A quadcopter must broadcast its identity, and the beacon rides on the outer side of one landing leg. Design what holds it there.

- Leg: carbon tube, 16 mm outside, not to be drilled. The saddle is slid on from the lower end.
- Datum: a point on the leg's axis. An aluminium joint sleeve, 19 mm across, ends 19 mm above it and runs on upward.
- Beacon: 37 x 21 x 10 mm, 16 g, stuck down by its large face. It lies from 16 mm above the datum to 21 mm below.
- Its thin lead, 2.5 mm across, leaves the upper end 18.4 mm from the leg's axis, runs up beside the sleeve, and must not be snagged by hands or grass.
- Landings reach 4.5 g.
- Radio signals must pass.
- Outdoors, -15 to 50 °C; 200 a year.

Metal would screen the beacon, and 200 a year would not pay for a mould. Printed PA12 suits both, and lets collar, floor and guards be one piece.

A slit collar 12 mm long grips the tube by friction, so the carbon stays undrilled. One tapping screw draws the 1.2 mm slit shut. It passes a 3.2 mm hole on one side and bites in a 2.3 mm hole on the other. The load is small: 0.016 × 9.81 × 4.5 = 0.7 N from the beacon.

The floor's outer face lies 10.6 mm from the leg's axis, just outside the sleeve's 9.5 mm radius. Side walls 1.6 mm thick stand 0.3 mm clear of the beacon and cover 9 of its 10 mm.

The same walls run on to 40 mm above the datum, tapering as they go. They pass the sleeve on both sides and guard the lead where it leaves the beacon.

Further up they guard it only if it comes down with their taper. Running straight on, the lead's inner side would lie 18.4 - 1.25 = 17.2 mm from the axis; 30 mm above the datum the walls reach only 15.2 mm, so a hand could catch it. A UV-stable cable tie, 2.5 mm wide, therefore goes round sleeve and lead 35 mm above the datum and holds the lead between the walls. With a tie 1.1 mm thick they reach 9.5 + 2.5 + 1.1 = 13.1 mm there, and the walls 13.6 mm. The tie's thicker head would stand proud of the walls, so it sits on the leg's inner side, away from the beacon.

The part in FreeCAD (millimetres):

```python
"""Beacon saddle. Carries the identification beacon on the left leg; its walls run up beside the sleeve and guard the lead,
which a cable tie round the sleeve, 35 mm above the datum, holds down between them.
The origin is the datum on the leg's axis; x runs down the leg, and z inward, away from the beacon."""

import FreeCAD as App
import Part
from FreeCAD import Vector

TAPPING_PILOT, TAPPING_CLEAR = 2.3, 3.2
TUBE_D = 16
CLIP_D, CLIP_L, CLIP_SCREW, CLIP_LUG_W, CLIP_SLIT_AT = 20.4, 12, 13.2, 10, 2
BEACON, BEACON_FROM, SADDLE_FLOOR = (37, 21, 10), -16, 10.6


def upright(points, y, thickness, radius):
    """A plate with rounded corners, from (x, z) points, centred on y."""
    corners = [Vector(x, y - thickness / 2, z) for x, z in points]
    plate = Part.Face(Part.makePolygon(corners + corners[:1])).extrude(Vector(0, thickness, 0))
    return plate.makeFillet(radius, [e for e in plate.Edges if e.BoundBox.YLength > thickness / 2])


def leg_collar():
    """A slit collar about x, with its lugs and screw toward +z."""
    start, axis = Vector(-CLIP_L / 2, 0, 0), Vector(1, 0, 0)
    top = CLIP_SCREW + 3.6
    lug = Part.makeBox(CLIP_L, CLIP_LUG_W, top, Vector(-CLIP_L / 2, -CLIP_LUG_W / 2, 0))
    lug = lug.makeFillet(1.2, [e for e in lug.Edges
                               if e.BoundBox.XLength > CLIP_L / 2 and e.CenterOfMass.z > top - 0.01
                               and abs(e.CenterOfMass.y) > CLIP_LUG_W / 2 - 0.01])
    collar = Part.makeCylinder(CLIP_D / 2, CLIP_L, start, axis).fuse(lug)
    collar = collar.cut(Part.makeCylinder(TUBE_D / 2, CLIP_L, start, axis))
    collar = collar.cut(Part.makeBox(CLIP_L + 2, 1.2, 20, Vector(-CLIP_L / 2 - 1, CLIP_SLIT_AT - 0.6, 0)))
    collar = collar.cut(Part.makeCylinder(TAPPING_PILOT / 2, 2 * CLIP_LUG_W, Vector(0, -CLIP_LUG_W, CLIP_SCREW), Vector(0, 1, 0)))
    collar = collar.cut(Part.makeCylinder(TAPPING_CLEAR / 2, 10, Vector(0, CLIP_SLIT_AT, CLIP_SCREW), Vector(0, 1, 0)))
    return collar.removeSplitter()


end = BEACON_FROM + BEACON[0]
floor = Part.makeBox(BEACON[0], BEACON[1] + 1, 2.2, Vector(BEACON_FROM, -(BEACON[1] + 1) / 2, -SADDLE_FLOOR))
wall = [(-40, -8.4), (end, -8.4), (end, -SADDLE_FLOOR - BEACON[2] + 1), (BEACON_FROM, -SADDLE_FLOOR - BEACON[2] + 1), (-40, -12)]
walls = [upright(wall, side * (BEACON[1] / 2 + 1.1), 1.6, 1.2) for side in (-1, 1)]

result = leg_collar().multiFuse([floor] + walls).removeSplitter()
Part.show(result)
```
